- This is the base of a lifting clamp. Housings of up to 100 kg hang under it from two jaws, one at each end.
- Datum: its middle, x lengthwise.
- On top, four guide rails, 20 wide and 160 long, centred at (±155, ±105), M5 screws at 60 pitch. They must lie in one plane.
- Jaws close to x = ±243. Their cylinders' brackets are welded on at x = 171 to 181, on both ends.
- Hung from above by M10 screws at (±46, ±47.5) and M8 at (±61, −73) and (±61, 116).
- A feeler 8 thick passes the centre; its valve has M5 screws at (±16, 0). Another valve has M5 at (−69, 141) and (−37, 141); its lever hangs down at x = −53, beyond y = 154.
- Locating fingers are welded below, round a 440 × 312 flange.
- 60 a year.

The plate is 470 × 342, which covers the flange and the fingers round it and ends 8 mm short of the shut jaws. I laser-cut it from 12.7 mm S235. The screws from above thread straight into it, so there are no nuts near the housing.

Welding the fingers and brackets will warp it. So the four rail seats, 20.2 wide and 1.5 deep, are milled afterwards, which puts them in one plane.

Two windows of 86 × 172, four slots of 136 × 28 and two 60 mm holes take out almost 5 kg that the arm would otherwise carry. The weakest section runs through windows and slots, with 114 mm of plate left. Half the load, 490 N, acts about 157 mm beyond it: 77,000 / 2,380 mm³ = 32 MPa, reckoned at the seats' thickness.

A 13 mm hole clears the feeler, and a notch of 18 × 17 in the edge lets the other valve's lever through.

The part in build123d (millimetres):

```python
"""Main plate."""

from functools import cache
from build123d import *

T13 = 12.7
PILLOW_X = 46
PILLOW_BOLTS = 95
CORNER_POSTS = [(x, y) for x in (-61, 61) for y in (-73, 116)]
MAIN_L = 470
MAIN_W = 342
MAIN_HOLE_D, MAIN_HOLE_Y = 60, 120
MAIN_WINDOW, MAIN_WINDOW_X, MAIN_SLOT, MAIN_SLOT_AT = (86, 172), 119, (136, 28), (144, 137)
RAIL_L = 160
RAIL_X = 155
RAIL_Y = 105
RAIL_PITCH = 60
RAIL_SEAT_W = 20.2
SEAT_DEPTH = 1.5
SENSOR_SCREWS = [(-16, 0), (16, 0)]
PLUNGER_D = 8
LOCATOR_VALVE_AT = (-53, 141)
LEVER_NOTCH = (18, 17)


def grid(dx, dy, x=0, y=0):
    return [(x + i * dx / 2, y + j * dy / 2) for i in (-1, 1) for j in (-1, 1)]


RAIL_HOLES = [(s * (RAIL_X + k * RAIL_PITCH), y) for s in (1, -1) for y in (-RAIL_Y, RAIL_Y) for k in (-1, 0, 1)]
PILLOW_HOLES = grid(2 * PILLOW_X, PILLOW_BOLTS)
LOCATOR_VALVE_HOLES = [(LOCATOR_VALVE_AT[0] + x, LOCATOR_VALVE_AT[1] + y) for x, y in SENSOR_SCREWS]


def holes(points, d):
    """Round holes in the open sketch."""
    with Locations(*points):
        Circle(d / 2, mode=Mode.SUBTRACT)


@cache
def make_main_plate():
    with BuildPart() as plate:
        with BuildSketch():
            RectangleRounded(MAIN_L, MAIN_W, 8)
            holes([(0, -MAIN_HOLE_Y), (0, MAIN_HOLE_Y)], MAIN_HOLE_D)
            with GridLocations(2 * MAIN_WINDOW_X, 1, 2, 1):
                RectangleRounded(*MAIN_WINDOW, 15, mode=Mode.SUBTRACT)
            with GridLocations(2 * MAIN_SLOT_AT[0], 2 * MAIN_SLOT_AT[1], 2, 2):
                SlotOverall(*MAIN_SLOT, mode=Mode.SUBTRACT)
            with Locations((LOCATOR_VALVE_AT[0], MAIN_W / 2)):
                Rectangle(*LEVER_NOTCH, align=(Align.CENTER, Align.MAX), mode=Mode.SUBTRACT)
            holes([(0, 0)], PLUNGER_D + 5)
            for points, d in ((PILLOW_HOLES, 10), (CORNER_POSTS, 8), (RAIL_HOLES + SENSOR_SCREWS + LOCATOR_VALVE_HOLES, 5)):
                holes(points, d)
        extrude(amount=T13)
        with BuildSketch(Plane.XY.offset(T13)):
            with GridLocations(2 * RAIL_X, 2 * RAIL_Y, 2, 2):
                SlotCenterToCenter(RAIL_L, RAIL_SEAT_W)
        extrude(amount=-SEAT_DEPTH, mode=Mode.SUBTRACT)
    return plate.part


result = make_main_plate()
```
